- Holds a potted mains transformer in its bay, so that the case's bottom cover can come off without it.
- Transformer: 1.15 kg, 66 mm across by 56 mm front to back, 52 mm high, with four M4 threads, 8 mm deep, on a 48 × 30 mm pattern in its base.
- Datum: the bottom cover's inner face and the transformer's centre.
- Two upright walls, 98 mm apart, stand at equal distances left and right of the centre. Each has two 3.6 mm holes for M3 screws, 32 mm apart front to back, 14.5 mm above the datum.
- The left wall's foot reaches 11.5 mm into the bay and is 1.5 mm thick.
- The front wall's foot is 1 mm thick, with its top 2.5 mm above the datum, and reaches into the bay to 21 mm in front of the centre.
- Nothing may touch the bottom cover; the bay is 105 mm front to back and 74 mm high.
- Shock in transport: 10 g, or 113 N.
- Dry and warm; 3,000 a year.

The plate bridges 98 mm between two walls under a concentrated weight, so it is a tray with all four edges folded up. I use 1.5 mm galvanised steel, punched and folded.

At 10 g each end carries 56.5 N, and the transformer's screws are 25 mm in from the ends: 1,410 N·mm. With 9 mm flanges along the 62 mm wide web, that gives about 22 MPa.

The end flanges are 16 mm high, with two drawn collars tapped M3, 10 mm above the underside. This puts the underside 4.5 mm above the bottom cover. An M4 pan head and toothed washer take 3.6 mm, so 0.9 mm stays free, and the plate also clears the left wall's foot by 3 mm and the front wall's by 2 mm. The front screws' 8 mm heads hang lower than the top of the front wall's foot, but pass 2 mm behind it.

Four 4.5 mm holes match the transformer's pattern and leave a little room to line it up.

The part in FreeCAD (millimetres):

```python
"""Transformer plate. z = 0 is its underside, 4.5 mm above the bottom cover's inner face; x = y = 0 is the transformer's centre."""

import math

import FreeCAD as App
import Part
from FreeCAD import Vector

T = 1                                   # thickness of the right wall
CHASSIS_W = 370
WALL_T = 1.5                            # thickness and inner bend radius of this plate
COLLAR_H = {T: 1.1, WALL_T: 1.3}        # drawn collars for M3, by sheet thickness
SCREEN_X = -86
PLATE_L = CHASSIS_W / 2 + SCREEN_X - T
PLATE_W = 62
PLATE_LIP, PLATE_END, PLATE_SCREW_Z, PLATE_PITCH = 9, 16, 10, 32
TRANSFORMER_HOLES = [(i * 24, j * 15) for i in (-1, 1) for j in (-1, 1)]


def flange(angle, reach, height, span, t=T):
    """A flange with its bend, folded up at this distance from the centre of the web."""
    bend = 2 * t
    x = reach - bend
    y = -span / 2
    s = math.sqrt(0.5)
    outer = Part.Arc(
        Vector(x, y, 0),
        Vector(x + bend * s, y, bend - bend * s),
        Vector(reach, y, bend),
    ).toShape()
    wall = Part.makePolygon([
        Vector(reach, y, bend),
        Vector(reach, y, height),
        Vector(reach - t, y, height),
        Vector(reach - t, y, bend),
    ])
    inner = Part.Arc(
        Vector(reach - t, y, bend),
        Vector(x + t * s, y, bend - t * s),
        Vector(x, y, t),
    ).toShape()
    edge = Part.makeLine(Vector(x, y, t), Vector(x, y, 0))
    profile = Part.Face(Part.Wire([outer, *wall.Edges, inner, edge]))
    return profile.extrude(Vector(0, span, 0)).rotated(Vector(0, 0, 0), Vector(0, 0, 1), angle)


long, end = (PLATE_LIP, PLATE_L - 12), (PLATE_END, PLATE_W - 14)

web_l, web_w = PLATE_L - 4 * WALL_T, PLATE_W - 4 * WALL_T
plate = Part.makeBox(web_l, web_w, WALL_T, Vector(-web_l / 2, -web_w / 2, 0))
plate = plate.cut([
    Part.makeCylinder(4.5 / 2, WALL_T + 2, Vector(x, y, -1)) for x, y in TRANSFORMER_HOLES
])

parts = []
for angle in (0, 180):
    parts.append(flange(angle, PLATE_L / 2, *end, t=WALL_T))
for angle in (90, 270):
    parts.append(flange(angle, PLATE_W / 2, *long, t=WALL_T))

# Collars tapped M3, drawn inward from the outer faces of the end flanges
screws = [(j * PLATE_PITCH / 2, PLATE_SCREW_Z) for j in (-1, 1)]
for side in (-1, 1):
    for y, z in screws:
        parts.append(Part.makeCylinder(
            (3 + WALL_T) / 2,
            WALL_T + COLLAR_H[WALL_T],
            Vector(side * PLATE_L / 2, y, z),
            Vector(-side, 0, 0),
        ))
plate = plate.multiFuse(parts)
bores = [
    Part.makeCylinder(3 / 2, 2 * PLATE_L, Vector(-PLATE_L, y, z), Vector(1, 0, 0))
    for y, z in screws
]

result = plate.cut(bores).removeSplitter()
Part.show(result)
```
